Both arms of a toy robot hang on one shaft through its body, and they must always stay parallel. Children will twist them against each other with 3.1 N m, end to end.

Four plastic hubs press on from the ends, and their bores will be moulded to whatever section you choose. From the shaft's middle, in mm: a sleeve from -10.1 to 9.2, a clutch driver from 9.2 to 20.3, and an arm coupler at each end from 34 to 51, whose closed floor stops the shaft at 51. The sleeve and driver are 8.5 across outside and need at least 1.2 of wall. The couplers must go on in one angular position only; the other two may sit at any angle that fits.

It turns at up to 37 rpm, indoors, and nobody sees it. Make it suit 200,000 a year.

The shaft needs a section that carries torque without pins or grooves. A 5 mm hexagon measures 5.8 mm over its corners, which leaves 1.36 mm of wall in an 8.5 mm hub.

One corner is cut to a flat 2.1 mm from the axis. A coupler with a matching bore fits in only one position, while the sleeve and driver can have plain hexagons. The largest circle inside this section is 4.6 mm, so 3.1 N m gives 3,100 / (π x 4.6³ / 16) = about 160 MPa. Cold-worked low-carbon steel yields near 230 MPa in shear.

At this volume it is cropped from wire and extruded to its keyed hexagon in a header, which wastes no metal and hardens the steel; zinc plating follows. It is 102 mm long, to meet both coupler floors. The ends are pointed at 45° to 4.4 mm across, so they find the hubs' bores.

CAD program (build123d, mm):

```python
"""Cross shaft."""

from math import sqrt
from build123d import *

SHAFT_AF, SHAFT_L, SHAFT_CHAMFER = 5, 102, 0.6
SHAFT_KEY = 2.1  # one corner is flat, so far from the axis, so that the couplers go on in phase only


def hexagon(across_flats, key):
    """The shaft's section; the corner on +y is cut off at key."""
    with BuildSketch() as face:
        RegularPolygon(across_flats / 2, 6, major_radius=False, rotation=90)
        with Locations((0, key)):
            Rectangle(across_flats, across_flats, align=(Align.CENTER, Align.MIN), mode=Mode.SUBTRACT)
    return face.face()


def shaft_profile():
    """(r, z) of the shaft's pointed ends, out to the hexagon's corners."""
    tip, corner, end = (SHAFT_AF - SHAFT_CHAMFER) / 2, SHAFT_AF / sqrt(3) + 0.01, SHAFT_L / 2
    return [(0, -end), (tip, -end), (corner, corner - tip - end), (corner, end - corner + tip), (tip, end), (0, end)]


with BuildPart() as shaft:
    with BuildSketch():
        add(hexagon(SHAFT_AF, SHAFT_KEY))
    extrude(amount=SHAFT_L / 2, both=True)
    with BuildSketch(Plane.XZ):
        Polygon(*shaft_profile(), align=None)
    revolve(axis=Axis.Z, mode=Mode.INTERSECT)

result = shaft.part
```
